The rear wheel of a robot's rubber track turns the belt round and sets its tension. All positions are from the track's middle plane. The belt's inner face must run at 40 mm radius, and its central teeth, 22 mm wide and 6 mm high, must pass freely. Two sliding carriers with inner faces at 20.7 mm hold sealed bearings, 40 mm bore and 7 mm wide, flush with those faces. Outside, a plastic guard disc of 100 mm seats at 40 mm on each side, with two 6.6 mm holes 14.5 mm from the axis. At peak drive both belt runs pull, 920 N together, and a kerb can put 350 N of weight on the wheel. It works in mud and water; 120 are needed a year.

The wheel carries belt pull and weight while its teeth-side stays open, so it becomes two rims on one core, turned in one piece from 6061 and anodised.

The rims are 80 mm across and stand 24 mm apart, which gives the 22 mm teeth 1 mm on each side. Each is 7.5 mm wide and ends at 19.5 mm, 1.2 mm clear of the carrier. Pull and weight together press the rubber with about 1 MPa: 984 N over two rims of 80 × 6.5 mm, chamfers left out.

Journals of 40 mm run out to the disc seats. Their shoulders stand at 20.55 mm, so the wheel has 0.3 mm of end play between the bearings. A 16 mm bore and twelve 11 mm holes through the rims save weight. Each end has two M6 threads, 16 mm deep, for its disc. They lie between bore and journal, with 2.5 mm of metal at the thinnest.

CAD program (FreeCAD, mm):

```python
"""Idler wheel."""

import math
import FreeCAD as App
import Part
from FreeCAD import Vector

PITCH = {2: 0.4, 3: 0.5, 4: 0.7, 5: 0.8, 6: 1, 8: 1.25}
BOTH = (1, -1)


def polar(radius, angle):
    return radius * math.cos(math.radians(angle)), radius * math.sin(math.radians(angle))


def ring(diameter, count):
    return [polar(diameter / 2, k * 360 / count) for k in range(count)]


TRACK_IN = 138
TRACK_OUT = 214
PLATE_T = 8
TRACK_W = TRACK_OUT - TRACK_IN
BETWEEN = TRACK_W - 2 * PLATE_T
WHEEL_R = 40
IDLER_RIMS = (12, 19.5)
WHEEL_CORE = (16, 44)
DISC_GAP = 2
DISC_SCREWS = [(-14.5, 0), (14.5, 0)]
WHEEL_BEARING, END_PLAY = (40, 52, 7), 0.3  # 6808
CARRIER_T = 9
SIDE_PLAY = 0.3
YOKE_HALF = BETWEEN / 2 - SIDE_PLAY - CARRIER_T
CENTRE = [(0, 0)]


def spots(s, level, points):
    """Places on a face, each with the direction pointing out of it."""
    return [(Vector(x, y, level), Vector(0, 0, s)) for x, y in points]


def boss(diameter, z0, z1, points=CENTRE):
    return [Part.makeCylinder(diameter / 2, z1 - z0, Vector(x, y, z0)) for x, y in points]


def turned(*profile):
    """Revolves a half section, given as (diameter, z), about z."""
    points = [Vector(d / 2, 0, z) for d, z in profile]
    section = Part.Face(Part.makePolygon(points + points[:1]))
    return section.revolve(Vector(0, 0, 0), Vector(0, 0, 1), 360)


def drill(shape, places, diameter, depth):
    return shape.cut([Part.makeCylinder(diameter / 2, depth, p, -out) for p, out in places])


def tap(shape, places, thread, depth):
    """A blind thread, with the tap drill's run-out below it."""
    shape = drill(shape, places, thread, depth)
    return drill(shape, places, thread - PITCH[thread], depth + 2 * PITCH[thread])


def journal(s, between):
    """Half section of a wheel's end, from its face to the shoulder behind the bearing."""
    end, shoulder, d = TRACK_W / 2 + DISC_GAP, (between - END_PLAY) / 2, WHEEL_BEARING[0]
    return [(0, s * end), (d - 1, s * end), (d, s * (end - 0.5)), (d, s * shoulder), (d + 4, s * shoulder)]


def disc_seats():
    end = TRACK_W / 2 + DISC_GAP
    return spots(1, end, DISC_SCREWS) + spots(-1, -end, DISC_SCREWS)


IDLER_WHEEL = (IDLER_RIMS, 2 * YOKE_HALF)


def twin_wheel_blank(rims, between):
    ends = [[*journal(s, between), (WHEEL_CORE[1], s * rims[1]), (2 * WHEEL_R - 2, s * rims[1]), (2 * WHEEL_R, s * (rims[1] - 1))] for s in BOTH]
    wheel = turned(*ends[1], *ends[0][::-1])
    return wheel.cut(boss(WHEEL_CORE[0], -TRACK_W, TRACK_W))


def twin_wheel(rims, between):
    """Its two rims run on the belt's smooth lanes, and the teeth pass between them."""
    wheel = twin_wheel_blank(rims, between)
    outer = Part.makeCylinder(WHEEL_R + 1, 2 * rims[0], Vector(0, 0, -rims[0]))
    core = Part.makeCylinder(WHEEL_CORE[1] / 2, 2 * rims[0], Vector(0, 0, -rims[0]))
    wheel = wheel.cut(outer.cut(core))
    wheel = wheel.cut(boss(11, -rims[1], rims[1], ring(60, 12)))  # lightening holes
    wheel = tap(wheel, disc_seats(), 6, 16)
    return wheel.removeSplitter()


result = twin_wheel(*IDLER_WHEEL)
Part.show(result)
```
